Design the fixed upper cover of an aircraft's equipment pod. x is forward from the rotors' middle, heights are from the seam with the belly.

The belly's half width is 86 mm from x = -60 to 100 and 84.6 at 150; aft it is 77 at -195, 63 at -285, 45 at -360, 28 at -415 and 14 at -454, near the tail. The pylon above meets the crest at 102 mm. The cover ends at a battery hatch at x = 150, and at a service hatch 42 mm left of the middle. It is bonded to the deck's edge and to two arches at x = 76 and -128, which carry the pod's weight. The arches meet it on the right flank only. Under its edges at the hatches are bonded a rim, which reaches 12 mm under it, and two rails, which reach 10 mm under it and run end to end from x = -310 to 136. The hatches lie on the other part of each.

The pylon's feet pass through it, from x = -133 to 79 and 42 mm wide. Two air scoops with 9.7 mm spigots sit on the right flank, at x = 109, 25 mm up, and x = -220, 14 mm up. Rain and sun; 120 a year.

The arches carry the load, so this is a smooth skin that keeps air and rain out. At 120 a year, one forming tool is cheap and an injection mould of this size is not. I form it in ABS, with a finished wall of about 1.5 mm, and paint it white, which keeps it cooler in the sun. The sheet is 3 mm: over the middle it stretches from 172 mm wide to about 306 mm round the skin, and so thins to 3 x 172 / 306 = 1.7 mm on average. Toward the tail it thins more: at x = -415 it stretches from 56 mm to about 121 mm, which leaves 3 x 56 / 121 = 1.4 mm. That is a little under the 1.5 mm drawn, where the skin only keeps out air and rain.

Forming wants a shape that leaves its tool. The seam lies at the pod's widest line, and the flanks lean in by 3° from there to a full, rounded crest. The tail closes in a small dome, which ends in a flat 15 mm wide and 14 mm high. Upright, this flat would have no draft and would drag on the tool, so it leans in by 3° too, which is 0.7 mm at its top.

It is trimmed straight at x = 150 and at 42 mm left of the middle, where the two hatches begin. The window for the pylon's feet is 216 x 46 mm, which gives them 2 mm on every side, with 2 mm corner radii for the router. Two 10 mm holes take the scoops' spigots.

CAD program (FreeCAD, mm):

```python
"""Pod back. x is forward and y to the left; the seam with the belly lies at z = -160."""

import math
import FreeCAD as App
import Part
from FreeCAD import Vector

GLUE = 0.1  # bond line
SEAM = 0.1
RIGHT = -1
ROUTER_R = 2  # inside corners of routed openings
FOOT_W = 42
POD_Z, POD_SKIN = -160, 1.5
POD = [(-464, -15, 15, -176, -132, (2.2, 2.4), POD_Z), (-415, -28, 28, -191, -113, (2.3, 2.8), POD_Z), (-360, -45, 45, -212, -93, (2.4, 3.3), POD_Z),
       (-285, -63, 63, -233, -75, (2.5, 4), POD_Z), (-195, -77, 77, -245, -64, (2.6, 5), POD_Z), (-60, -86, 86, -246, -58, (2.6, 5), POD_Z),
       (100, -86, 86, -246, -58, (2.6, 5), POD_Z), (195, -82, 82, -246, -68, (2.5, 4.6), POD_Z), (275, -72, 72, -240, -88, (2.4, 3.6), POD_Z),
       (335, -56, 56, -226, -112, (2.3, 3), POD_Z), (388, -36, 36, -206, -134, (2.2, 2.4), POD_Z)]
POD_ENDS = dict(start=(16, 0.5), end=(22, 0.2), draft=3)
CANOPY_X = 150
CANOPY_GAP = 0.3
SIDE_Y = 42
BACK_RIM = POD_Z + CANOPY_GAP - SEAM  # the back and the side hatch are trimmed to this height
POD_WINDOW = (-27, 216, FOOT_W + 4)  # x, length, width
SCOOPS = ((109, -135), (-220, -146))  # x, z
SCOOP_HOLE = 10


def spline(points, start, end):
    """A smooth cubic edge through points at parameters 0, 1, 2..., with start and end as its end derivatives."""
    last = len(points) - 1
    slopes, ratios = [start], [0.0]
    for i in range(1, last):
        ratio = 1 / (4 - ratios[-1])
        slopes.append(((points[i + 1] - points[i - 1]) * 3 - slopes[-1]) * ratio)
        ratios.append(ratio)
    slopes.append(end)
    for i in range(last - 1, 0, -1):
        slopes[i] = slopes[i] - slopes[i + 1] * ratios[i]
    third = 1 / 3
    poles = [points[0], points[0] + start * third]
    for i in range(1, last):
        poles.append(points[i] * 2 - points[i + 1] + (slopes[i] * 2 + slopes[i + 1]) * third)
    poles += [points[-1] - end * third, points[-1]]
    curve = Part.BSplineCurve()
    curve.buildFromPolesMultsKnots(poles, [4] + [1] * (last - 1) + [4], [float(k) for k in range(last + 1)], False, 3)
    return curve.toShape()


def oval(x, y0, y1, z1, power, mid, slope):
    """The upper half of the outline across X at x: y0 to y1 wide at height mid, up to z1 high, of fullness power. It leans in from mid by slope."""
    y, half, high = (y0 + y1) / 2, (y1 - y0) / 2, z1 - mid
    lean = min(slope * abs(high), 0.6 * half)
    fine = []
    for k in range(401):
        t = k * math.pi / 400
        r = abs(math.sin(t)) ** (2 / power) if 0 < k < 400 else 0
        fine.append(Vector(x, y + (half - lean * r) * math.copysign(abs(math.cos(t)) ** (2 / power), math.cos(t)), mid + high * r))
    run = [0.0]
    for a, b in zip(fine, fine[1:]):
        run.append(run[-1] + (b - a).Length)
    points, i = [fine[0]], 0
    for k in range(1, 12):
        s = run[-1] * k / 12
        while run[i + 1] <= s:
            i += 1
        points.append(fine[i] + (fine[i + 1] - fine[i]) * ((s - run[i]) / (run[i + 1] - run[i])))
    points.append(fine[-1])
    start, end = [Vector(0, -lean, way * high).normalize() * (run[-1] / 12) for way in (1, -1)]
    return Part.Wire([spline(points, start, end), Part.makeLine(Vector(x, y0, mid), Vector(x, y1, mid))])


def domed(row, depth, tip):
    """Rows that close an end over depth, down to a flat of tip times its size."""
    x, y0, y1, z0, z1, n, mid = row
    return [(x + depth * (1 - math.sqrt(1 - f * f)), y0 * f, y1 * f, mid + (z0 - mid) * f, mid + (z1 - mid) * f, n, mid)
            for f in (0.2, 0.3, 0.4, 0.5, 0.6, 0.7, 0.8, 0.87, 0.93) if f >= tip]


def even(rows):
    """Rows that close up toward the ends, on curves that pass through the given ones and never overshoot them."""
    flat = [(*r[:5], *r[5], r[6]) for r in rows]
    steps = [math.hypot(b[0] - a[0], max(abs(v - u) for u, v in zip(a[1:5], b[1:5]))) for a, b in zip(flat, flat[1:])]
    rates = [[(v - u) / h for u, v in zip(a, b)] for a, b, h in zip(flat, flat[1:], steps)]
    slopes = [rates[0], *([2 * p * q / (p + q) if p * q > 0 else 0 for p, q in zip(a, b)] for a, b in zip(rates, rates[1:])), rates[-1]]
    out, count = [], min(max(round(sum(steps) / 20), 20), 44)
    for i in range(count):
        u = i / (count - 1)
        s, k = sum(steps) * (u - 0.11 * math.sin(2 * math.pi * u)), 0
        while k < len(steps) - 1 and s > steps[k]:
            s, k = s - steps[k], k + 1
        t, h = s / steps[k], steps[k]
        r = [(1 + 2 * t) * (1 - t) ** 2 * a + t * (1 - t) ** 2 * h * p + t * t * (3 - 2 * t) * b + t * t * (t - 1) * h * q
             for a, b, p, q in zip(flat[k], flat[k + 1], slopes[k], slopes[k + 1])]
        out.append((*r[:5], (r[5], r[6]), r[7]))
    return out


def body(rows, start, end, draft, wall=0.0):
    """A smooth solid along X through the upper half of rows, or with wall the room inside it."""
    rows = even(domed(rows[0], *start) + rows[1:-1] + domed(rows[-1], -end[0], end[1])[::-1])
    last, wires = len(rows) - 1, []
    for k, r in enumerate(rows):
        a, b = rows[max(k - 1, 0)], rows[min(k + 1, last)]
        flare = [math.atan2(b[i] - a[i], b[0] - a[0]) for i in (1, 2, 4)]
        shift = wall * (math.sin(flare[1]) if 0 < k < last else math.copysign(1, 0.5 - k))
        inset = [max(wall / math.cos(f) - shift * way * math.tan(f), 0.3 * wall) for f, way in zip(flare, (-1, 1, 1))]
        mid = r[6] + (-0.5 if wall else SEAM)
        size = math.sqrt(r[2] * (r[4] - r[6]))
        full = 1 / (0.5 - math.log2((size * 2 ** (0.5 - 1 / r[5][0]) - wall) / (size - wall)))  # keeps the wall even in the corners
        wires.append(oval(r[0] + shift, r[1] + inset[0], r[2] - inset[1], r[4] - inset[2], full, mid, math.tan(math.radians(draft))))
    wires[0] = wires[0].rotated(Vector(rows[0][0], 0, rows[0][6]), Vector(0, 1, 0), draft)  # the flat at the tail leans in like the flanks
    return Part.makeLoft(wires, True, False, False, 8)


def bar(d, a, b):
    return Part.makeCylinder(d / 2, (b - a).Length, a, b - a)


def scoop_place(form, x, z, hand):
    """The point on the bond line of a scoop and the direction out of the skin there."""
    inside = form.common(Part.makeLine(Vector(x, 200, z), Vector(x, 0, z)))
    point = max((v.Point for v in inside.Vertexes), key=lambda p: p.y)
    face = min(form.Faces, key=lambda f: f.distToShape(Part.Vertex(point))[0])
    normal = face.normalAt(*face.Surface.parameter(point))
    normal = Vector(normal.x, hand * normal.y, normal.z) * math.copysign(1, normal.y)
    return Vector(x, hand * point.y, z) + normal * GLUE, normal


pod_form = body(POD, **POD_ENDS)
pod_shell = pod_form.cut(body(POD, wall=POD_SKIN, **POD_ENDS))

piece = pod_shell.common(Part.makeBox(CANOPY_X + 500, SIDE_Y + 100, -BACK_RIM, Vector(-500, -100, BACK_RIM)))

x, length, width = POD_WINDOW
window = Part.makeBox(length, width, 60, Vector(x - length / 2, -width / 2, -100))
window = window.makeFillet(ROUTER_R, [e for e in window.Edges if e.BoundBox.ZLength > 59])
piece = piece.cut(window)

for scoop in SCOOPS:
    point, normal = scoop_place(pod_form, *scoop, RIGHT)
    piece = piece.cut(bar(SCOOP_HOLE, point - normal * 5, point + normal * 5))

result = piece
Part.show(result)
```
